The fans of this pocket drone shake its case at 490 to 600 Hz, and the picture must not show it. Design what holds the camera in the nose; 20,000 a year.

Datum: lens axis and inner face of the nose wall, distances measured back from that wall, mm. The camera weighs 0.5 g. Its body is 6.5 square and lies from 2.15 to 5.35 back. Its lens barrel, 5.4 across, reaches to 0.15 from the wall, behind an aperture of 6.2. A flat cable leaves at the back. A post with a flat face stands 6.4 back.

The pocket is 11.6 wide, and its floor is 5.25 below the axis. The lid's underside is 5.55 above the axis between 0.5 and 5.65 back; elsewhere it comes down to 3.75. Camera and holder are lowered in together from above, and then the lid closes. No screws, please: there is no room to reach them.

Soft silicone, of about 25 Shore A (1 N/mm²), can be both mount and spring, so the camera needs no other fixing. The holder is pressed in a mould.

Its body is 8.4 mm wide and 7.5 mm high, and runs from 0.8 to 5.35 mm behind the wall. From the back, a 6.3 mm square pocket grips the 6.5 mm camera. It ends at a front wall 1.35 mm thick, with a 5.4 mm hole for the lens.

The body itself stays clear of the floor and the side walls. Thin ribs reach across instead, because they give more easily than a solid block. Two upright ribs bear on floor and lid, and two level ones on the side walls. All are 0.8 mm thick, so that the squeeze doesn't bow them, and each end is squeezed by 0.1 mm, so the closed lid holds everything without play. The ribs lie 2.7 to 3.5 mm behind the wall, inside the lid's higher part.

More and longer ribs would not keep the fans' shake out of the picture. Three upright ones, running 3.1 mm along the lens axis, would have 3 × 0.8 × 3.1 = 7.44 mm², free over 1.8 mm above the body and 1.5 mm below it. In the same silicone that makes 7.44 × (1/1.8 + 1/1.5) = 9.1 N/mm. With 0.7 g of camera and holder they would resonate near √(9100 / 0.0007) / 2π = 570 Hz, amid the fans' 490 to 600 Hz, and magnify the shake. Only below 490 / √2 = 350 Hz do ribs lessen it. A body that filled the 6.4 mm between wall and post would also touch both, and the lid's lower parts, which would lead the shake past the ribs.

So the body ends short of all three. Four studs, 0.4 mm square and squeezed by 0.1 mm, keep it in place lengthwise: two beside the lens against the wall, and two above and below the camera against the post. The gripped camera pushes the body's top up by 0.1 mm. The upper stud then still lies 0.1 mm below the lid's lower part, which a 0.5 mm one would touch.

The upright ribs have 2 × 0.8 × 0.8 × (1/1.8 + 1/1.5) = 1.6 N/mm; the level ribs and the studs, which bend, bring that to about 2 N/mm. Sideways it is much the same, lengthwise less. With 0.65 g that gives about 280 Hz: about half of the shake then comes through at 490 Hz and 30% at 600 Hz. Film with all fans running must show whether that is little enough.

The model, in CadQuery:

```python
"""Camera holder. The origin is on the lens axis at the post's face; Z runs forward to the nose wall, Y up."""

import cadquery as cq

HEIGHT = 12
RIM_Z, SEAM_Z = 11.7, 9.6
AXIS_Z = RIM_Z / 2
FLOOR = 0.6
NOSE_X, NOSE_W = 48.35, 11.6  # pockets for the camera and the USB port
LID_SKIN = 0.6
PLAY = 0.1
CAMERA_W = 6.5
CAMERA_X = 43
CAMERA_L = 3.2
LENS_D = 5.4
HOLDER_W, HOLDER_RIB, HOLDER_RIB_X, SQUEEZE = 8.4, 0.8, (44.85, 45.65), 0.1  # ribs this short, in silicone of 25 Shore A, resonate well below the fans' 490 Hz
HOLDER_GAP = 0.8  # from the body to the nose wall
STUD_W, STUD_X, STUD_Y = 0.4, 3.7, 3.35  # studs beside the lens, and above and below the camera
USB_BOARD, USB_SHELL = (10, 8.8, 0.8), (8.94, 3.16, 5.5)  # the USB socket in the tail and its board; the post there is a twin of the camera's, so they set the place of both
USB_BOARD_X = NOSE_X - USB_SHELL[2] - USB_BOARD[2]
POST_BACK = USB_BOARD_X - PLAY

start = POST_BACK
rib_from, rib_to = (x - start for x in HOLDER_RIB_X)
low, high = FLOOR - SQUEEZE - AXIS_Z, HEIGHT - LID_SKIN + SQUEEZE - AXIS_Z
back, front = CAMERA_X - start, NOSE_X - HOLDER_GAP - start

# The body ends short of the post, the nose wall and the lid's lower parts
body = (
    cq.Workplane("XY")
    .workplane(offset=back)
    .rect(HOLDER_W, 2 * (SEAM_Z - AXIS_Z))
    .extrude(front - back)
    .edges("|Z")
    .fillet(0.6)
)
ribs = cq.Workplane("XY").workplane(offset=rib_from)
upright_ribs = (
    ribs.pushPoints([(-2.2, (low + high) / 2), (2.2, (low + high) / 2)])
    .rect(HOLDER_RIB, high - low)
    .extrude(rib_to - rib_from)
)
level_ribs = (
    cq.Workplane("XY")
    .workplane(offset=rib_from)
    .pushPoints([(0, -2), (0, 2)])
    .rect(NOSE_W + 2 * SQUEEZE, HOLDER_RIB)
    .extrude(rib_to - rib_from)
)
camera = (
    cq.Workplane("XY")
    .rect(CAMERA_W - 2 * SQUEEZE, CAMERA_W - 2 * SQUEEZE)
    .extrude(CAMERA_X + CAMERA_L - start)
)
lens = cq.Workplane("XY").circle(LENS_D / 2).extrude(NOSE_X - start)

# Studs against the nose wall and the post
nose_studs = (
    cq.Workplane("XY")
    .workplane(offset=front)
    .pushPoints([(-STUD_X, 0), (STUD_X, 0)])
    .rect(STUD_W, STUD_W)
    .extrude(HOLDER_GAP + SQUEEZE)
)
post_studs = (
    cq.Workplane("XY")
    .workplane(offset=-SQUEEZE)
    .pushPoints([(0, -STUD_Y), (0, STUD_Y)])
    .rect(STUD_W, STUD_W)
    .extrude(back + SQUEEZE)
)

result = (
    body.union(upright_ribs)
    .union(level_ribs)
    .cut(camera)
    .cut(lens)
    .union(nose_studs)
    .union(post_studs)
)
```
